- Front side of a heated belt bed; it also carries a ribbon shear and a solder head.
- Datum: drive drum axis; x toward the ribbon, heights from the axis.
- Drum: bearing 42 x 12, entered from inside. Reducer: four M6, ±35 square, up to 30 N m.
- Idler axle: 20 mm, at x -800, ±8 adjustment by an M6 screw from the end.
- Platens: 236 long, centred at -620, -380, -140; M5 at ±95, height 17.5. Heaters at each centre and probes at +45 are drawn out sideways.
- Die: M5 at 60 and 130, height 25.5.
- Shear bridge: height 140, M6 at 19 and 135. Head bridge: 227.4, M6 at -55.6 and -27.6. Lifts: 370, 125 N.
- Soles: height -142, M8 at -505, -60, 60.
- Tail covers: M4 at -760 and -660, heights -21 and -3. Earth: M6 at -505, -69.
- 20 a year.

Belt, shear and solder head must stay in line, so one plate carries them all, with legs and uprights in its outline. It is 15 mm 6061-T6, 987 long and 369 high, laser-cut; holes are then drilled in a jig and only the bearing seat is bored.

The seat is 12 mm deep. A 34 mm hole behind it leaves a 3 mm lip for the bearing.

Three notches, 132 long and 25 deep, open at the top edge. Heaters and probes come out through them while the platens stay screwed at both sides of each notch. A 36 x 20.4 mm slot gives the idler axle its adjustment.

A 110 x 64 mm window in the upright opens a way to the shear. The narrowest strip beside it is 15 x 15 mm; even the whole 370 N would pull it with only 1.6 MPa.

The model, in build123d:

```python
"""Bed front side. Origin: the belt's top at mid-width, 31 above the drive drum's axis, so heights here are 31 less than the brief's."""

import math
from dataclasses import dataclass, replace
from functools import cache
from build123d import *

X, Y, Z = Vector(1, 0, 0), Vector(0, 1, 0), Vector(0, 0, 1)
CUT, SIDES = Mode.SUBTRACT, (-1, 1)
HANGING = (Align.CENTER, Align.CENTER, Align.MAX)
PITCH = {3: 0.5, 4: 0.7, 5: 0.8, 6: 1, 8: 1.25, 10: 1.5, 12: 1.75, 16: 2}
CLEARANCE = {3: 3.4, 4: 4.5, 5: 5.5, 6: 6.6, 8: 9}
HEADS = {
    "Cap": {3: (5.5, 3), 4: (7, 4), 5: (8.5, 5), 6: (10, 6), 8: (13, 8)},
    "Button": {4: (7.6, 2.2), 5: (9.5, 2.75), 6: (10.5, 3.3), 8: (14, 4.4)},
    "Countersunk": {4: (8.96, 2.48), 5: (11.2, 3.1), 8: (17.92, 4.96)},
}
COUNTERBORE = {3: 6.5, 4: 8, 5: 10, 6: 11, 8: 15}
BEARINGS = {"608": (8, 22, 7, 12.5), "688": (8, 16, 5, 10.6), "6004": (20, 42, 12, 27), "6801": (12, 21, 5, 14.9), "6804": (20, 32, 7, 23.8)}
SEATS = {"6004": 41.98, "6804": 31.92}  # press fits: N7 in aluminium, and in acetal
LEAD_IN = 0.5


def at(point, out=Z, across=None):
    """A place whose z axis points along out, and whose x axis along across."""
    return Location(Plane(origin=point, z_dir=out, x_dir=across))


@dataclass(frozen=True)
class Screws:
    """A pattern of like screws. Each place is a head's seat, with the shank toward -z; grip is what it clamps."""

    head: str
    d: int
    length: int
    grip: float
    places: tuple

    @property
    def name(self):
        return f"{self.head} screw M{self.d}x{self.length}"

    def moved(self, *frames):
        return replace(self, places=tuple(frame * place for frame in frames for place in self.places))

    def seen_from(self, frame):
        return self.moved(frame.inverse())


def screws(head, d, length, grip, out, points, across=None):
    return Screws(head, d, length, grip, tuple(at(point, out, across) for point in points))


def grid(xs, ys, zs):
    return [(x, y, z) for x in xs for y in ys for z in zs]


def row(count, pitch, middle=0):
    return [middle + pitch * (k - (count - 1) / 2) for k in range(count)]


def both(half, middle=0):
    return middle - half, middle + half


BASE_TOP = 700
DECK_T = 12
DECK = BASE_TOP + DECK_T
COVER_T = 2
LINE_Y = 1150
WORK_Z = 900  # the belt's top
RIBBON_Z = WORK_Z + 2
OUTFEED_D = 50
OUTFEED_BELT_T = 1
OUTFEED_DROP = 2
TRAY_AT = Pos(-231, LINE_Y, WORK_Z - OUTFEED_DROP - OUTFEED_BELT_T - OUTFEED_D / 2)


@dataclass(frozen=True)
class Guided:
    bore: int
    stroke: int
    width: int
    thick: int
    dead: int
    plate: int
    gap: int
    rod: int
    rods_apart: int
    tap: int
    taps_apart: int

    @property
    def length(self):
        return self.dead + self.stroke

    @property
    def face(self):
        return self.length + self.gap + self.plate

    @property
    def ports(self):
        return [at((self.width / 2, 0, z), X, Y) for z in (7, self.length - 7)]

    def rear_screws(self, length, grip):
        return screws("Cap", self.tap, length, grip, -Z, grid(both(self.width / 2 - 5.5), both(self.thick / 2 - 6), [-grip]))

    def side_screws(self, length, grip):
        return screws("Cap", self.tap, length, grip, -Y, grid(both(self.rods_apart / 4), [-self.thick / 2 - grip], (8, self.length - 8)))

    def plate_screws(self, length, grip):
        return screws("Cap", self.tap, length, grip, Z, grid(both(self.taps_apart / 2), [0], [self.face + grip]))


TOOL_CYLINDER = Guided(25, 10, 93, 42, 38, 9, 7, 16, 64, 6, 32)
HEAD_CYLINDER = replace(TOOL_CYLINDER, stroke=30, taps_apart=80)
DRUM_X = 630
CELL_PITCH = 33.2
RIBBON_CUT = 62
BED = Pos(DRUM_X, LINE_Y, WORK_Z)
DRUM_D = 60
DRUM_L = 392
DRUMS_APART = 800
BELT_T = 1
DRUM_Z = -BELT_T - DRUM_D / 2
JOURNAL = 20
SPACER_L = 17
SIDE_IN, SIDE_T, SIDE_LOW, SIDE_TOP, SIDE_END = DRUM_L / 2 + SPACER_L, 15, -62, -2, -DRUMS_APART - 40
SOLE = (40, 540, 15)
SIDE_OUT, BED_FLOOR = SIDE_IN + SIDE_T, DECK + SOLE[2] - WORK_Z
BED_LEGS_X, SOLES = ((-535, -475), (-80, 80)), [Pos(x, 0, BED_FLOOR) * Rot(0, 0, turn) for x, turn in ((-505, 180), (-60, 0), (60, 0))]
SOLE_SCREWS = screws("Cap", 8, 25, 6, -Z, grid([0], both(SIDE_IN + SIDE_T / 2), [-6]))
SIDE_EARTHS = {side: at((SOLES[0].position.X, side * SIDE_OUT, -100), Y * side) for side in SIDES}
PLATEN_W = 386
PLATEN_T = 25
PLATENS_X = row(3, 240, -380)
PLATEN_Z = -BELT_T - PLATEN_T / 2
INSULATOR = 30, SIDE_IN - PLATEN_W / 2, 16
PLATEN_SCREWS = screws("Cap", 5, 45, SIDE_T + INSULATOR[1], -Y, grid(both(95), [-SIDE_OUT], [PLATEN_Z]))
LEDGE_TOP = -BELT_T - PLATEN_T
NOTCH_L, NOTCH_Z = 132, LEDGE_TOP - 1
TENSION_SCREWS = screws("Cap", 6, 45, 22, -X, grid([SIDE_END], both(SIDE_IN + SIDE_T / 2), [DRUM_Z]))
COVER_SEAM = both(1, SIDE_LOW + 20)
OUTFEED_AXIS = TRAY_AT.position - BED.position
COVER_X = (OUTFEED_AXIS.X - 30, -DRUM_X - COVER_T - 1)
COVER_SCREWS = screws("Button", 4, 10, COVER_T, -Y, grid(both(50), [-SIDE_OUT - COVER_T], [0])).moved(Rot(), Rot(0, 0, 180))
PAN_SCREWS, LID_SCREWS = [COVER_SCREWS.moved(Pos(COVER_X[1] - 77, 0, z)) for z in (COVER_SEAM[0] - 9, COVER_SEAM[1] + 7)]
REDUCER_GAP = 60
REDUCER_PLATE_T = 10
REDUCER_AT = at((0, -SIDE_OUT - REDUCER_GAP - REDUCER_PLATE_T, DRUM_Z), Y, -X)
REDUCER_POST_SCREWS = screws("Cap", 6, 80, REDUCER_GAP + REDUCER_PLATE_T, -Z, grid(both(35), both(35), [0]))
DIE_T = 15
DIE_TOP = RIBBON_Z - WORK_Z
TOOLS_X = dict(zip(("cutter", "former", "clamp"), row(3, 49, 77)))
TOOL_BAR = (30, 25)
CUTTER_BAR_W = 44
TOOL_LOW = DIE_TOP + 18
CUT_X = TOOLS_X["cutter"] - CUTTER_BAR_W / 2
TOOL_BRIDGE_X, BRIDGE_T = both(70, TOOLS_X["former"]), 15
TOOL_BRIDGE_Z = TOOL_LOW + TOOL_BAR[1] + TOOL_CYLINDER.face
TOOL_BRIDGE_SCREWS = screws("Cap", 6, 30, BRIDGE_T, Z, grid(both(58, TOOLS_X["former"]), both(SIDE_IN + SIDE_T / 2), [TOOL_BRIDGE_Z + BRIDGE_T]))
DIE_SCREWS = screws("Cap", 5, 25, SIDE_T, -Y, grid(both(35), [-SIDE_OUT], [DIE_TOP - DIE_T / 2])).moved(Rot(), Rot(0, 0, 180)).moved(Pos(95, 0, 0))
HEAD_X, HEAD_BRIDGE_W = CUT_X - RIBBON_CUT / 2 - CELL_PITCH / 2, 50
TIP_OUT = 10
TIP_Z = HEAD_CYLINDER.stroke - 0.6
HOT_BAR_H = 25
AIR_GAP = 25
HEAD_PLATE_T = 15
HEAD_INSULATOR_T = 8
HOT_BAR_TOP = TIP_Z + TIP_OUT + HOT_BAR_H
HEAD_PLATE_Z = HOT_BAR_TOP + AIR_GAP
HEAD_PLATE_TOP = HEAD_PLATE_Z + HEAD_PLATE_T
HEAD_BRIDGE_Z = HEAD_PLATE_TOP + HEAD_INSULATOR_T + HEAD_CYLINDER.face
HEAD_BRIDGE_SCREWS = screws("Cap", 6, 30, BRIDGE_T, Z, grid(both(14, HEAD_X), both(SIDE_IN + SIDE_T / 2), [HEAD_BRIDGE_Z + BRIDGE_T]))


def boss(d, length, *places, mode=Mode.ADD):
    """A round that rises from each place."""
    with Locations(*places):
        Cylinder(d / 2, length, align=(Align.CENTER, Align.CENTER, Align.MIN), mode=mode)


def bore(d, depth, *places):
    """A flat-bottomed hole that sinks from each place."""
    with Locations(*places):
        Cylinder(d / 2, depth, align=HANGING, mode=CUT)


def led_in(d, depth, *places):
    """A seat that sinks from each place, with a lead-in at its mouth."""
    bore(d, depth, *places)
    with Locations(*places):
        Cone(d / 2, d / 2 + LEAD_IN, LEAD_IN, align=HANGING, mode=CUT)


def clearance(pattern, sink=0, depth=None):
    """Clearance holes for the screws, with a counterbore that is sink deep or with their countersink."""
    hole = CLEARANCE[pattern.d]
    bore(hole, depth or pattern.grip, *pattern.places)
    if sink:
        boss(COUNTERBORE[pattern.d], sink, *pattern.places, mode=CUT)
    if pattern.head == "Countersunk":
        rim = HEADS["Countersunk"][pattern.d][0]
        with Locations(*pattern.places):
            Cone(hole / 2, rim / 2, (rim - hole) / 2, align=HANGING, mode=CUT)


def blind_thread(d, depth, *places):
    """A blind tapped hole, with its core drilled two pitches deeper."""
    bore(d, depth, *places)
    bore(round(d - PITCH[d], 1), depth + 2 * PITCH[d] + 0.1, *places)


def tapped(pattern, through=None):
    """Tapped holes for the screws: through a wall of that thickness, or blind and two pitches deeper than their tips."""
    mouths = [place * Pos(0, 0, -pattern.grip) for place in pattern.places]
    if through:
        bore(pattern.d, through, *mouths)
    else:
        blind_thread(pattern.d, math.ceil(pattern.length - pattern.grip + 1.6 * PITCH[pattern.d]), *mouths)


def outline(plane, points, radius=0):
    """A flat outline through the points, with all corners rounded by the radius."""
    with BuildSketch(plane) as sketch:
        with BuildLine():
            Polyline(*points, close=True)
        make_face()
        if radius:
            fillet(sketch.vertices(), radius)
    return sketch.sketch


def bed_side(side):
    """A side plate with its legs, its notches and the upright of both bridges: side -1 is the front one."""
    (a, b), (c, d), f, (g, h) = *BED_LEGS_X, TOOL_BRIDGE_X[1], both(HEAD_BRIDGE_W / 2, HEAD_X)
    notches = [(x + end * NOTCH_L / 2, z) for x in reversed(PLATENS_X) for end, z in ((1, SIDE_TOP), (1, NOTCH_Z), (-1, NOTCH_Z), (-1, SIDE_TOP))]
    corners = [(SIDE_END, SIDE_LOW), (a, SIDE_LOW), (a, BED_FLOOR), (b, BED_FLOOR), (b, SIDE_LOW), (c, SIDE_LOW), (c, BED_FLOOR), (d, BED_FLOOR), (d, SIDE_LOW - 30), (f, SIDE_LOW),
               (f, TOOL_BRIDGE_Z), (h, TOOL_BRIDGE_Z), (h, HEAD_BRIDGE_Z), (g, HEAD_BRIDGE_Z), (g, SIDE_TOP), *notches, (SIDE_END, SIDE_TOP)]
    middle = Plane.XZ.offset(-side * (SIDE_IN + SIDE_T / 2))
    extrude(outline(middle, corners, 2), amount=SIDE_T / 2, both=True)
    with BuildSketch(middle) as openings:
        with Locations((TOOLS_X["former"], 50)):
            RectangleRounded(110, 64, 10)
        with Locations((-DRUMS_APART, DRUM_Z)):
            SlotOverall(36, JOURNAL + 0.4)
    extrude(openings.sketch, amount=SIDE_T / 2, both=True, mode=CUT)
    bore(34, SIDE_T, at((0, side * SIDE_OUT, DRUM_Z), Y * side))
    bore(6, SIDE_T, SIDE_EARTHS[side])  # M6
    clearance(DIE_SCREWS)
    clearance(TENSION_SCREWS, depth=30)
    for pattern in (SOLE_SCREWS.moved(*SOLES), TOOL_BRIDGE_SCREWS, HEAD_BRIDGE_SCREWS, PAN_SCREWS, LID_SCREWS):
        tapped(pattern)


@cache
def make_bed_front_side():
    with BuildPart() as plate:
        bed_side(-1)
        led_in(SEATS["6004"], BEARINGS["6004"][2], at((0, -SIDE_IN, DRUM_Z), Y))
        clearance(PLATEN_SCREWS.moved(*[Pos(x, 0, 0) for x in PLATENS_X]))
        tapped(REDUCER_POST_SCREWS.moved(REDUCER_AT), SIDE_T)
    return plate.part


result = make_bed_front_side()
```
